A drone's cargo pod is a plastic sheet bent into a tube, and its two edges meet along the top with a 1 mm gap. The gap must be closed against rain and held together. The pod's nose door, ahead of the tube, also needs something above it to carry its latch.

Datum: the tube's front rim on the top centreline. The tube runs 1,004 mm aft, and its top is flat for 146 mm either side. The latch is a bought spring plunger with a knurled shank for an 8.3 mm hole in 1.2 mm sheet. It must drop into the door 14.1 mm ahead of the rim, and stands 15 mm high, 22 when lifted. The aircraft's nose is 36 mm above the pod there.

The latch is lifted by hand many times a day, in rain and salt. One per aircraft, 60 a year.

Both jobs lie on the same line, so one flat strip does them: it covers the seam and runs on past the rim to hold the plunger.

The plunger is made for 1.2 mm sheet, which sets the thickness. 5052 resists sea air and takes the pressed-in shank. The strip is 30 mm wide, so about 14 mm is bonded to the shell on each side of the gap, along the full 1,004 mm.

At the front it overhangs the rim by 24 mm. That places the 8.3 mm hole 14.1 mm ahead and leaves 10 mm of metal beyond its centre. The overhang is short, so it stays stiff when the plunger is lifted.

Strip and plunger together rise about 16 mm, or 23 with the latch lifted, under the 36 mm available. The corners are rounded to 6 mm, because hands work there. It is cut by laser, reamed for the plunger and painted.

The model, in FreeCAD:

```python
"""Pod strap. y runs aft, with the tube's front rim at y = -508; z is up from the tube's top, where the strip lies."""

import FreeCAD as App
import Part
from FreeCAD import Vector

SHEET = 1.2
POD_Y = (-508, 496)
DOOR_BOLT_OUT = 14
STRAP_W = 30
DOOR_PLAY = 0.1  # the door shuts on the shell's rim, within the catch of its plunger
LATCH_Y = POD_Y[0] - DOOR_PLAY - DOOR_BOLT_OUT
PLUNGER_SEAT = 8.3

strap = Part.makeBox(STRAP_W, POD_Y[1] - LATCH_Y + 10, SHEET, Vector(-STRAP_W / 2, LATCH_Y - 10, 0))
corners = [e for e in strap.Edges if e.BoundBox.ZLength > SHEET / 2]
strap = strap.makeFillet(6, corners)
part = strap.cut(Part.makeCylinder(PLUNGER_SEAT / 2, SHEET + 2, Vector(0, LATCH_Y, -1)))

result = part
Part.show(result)
```
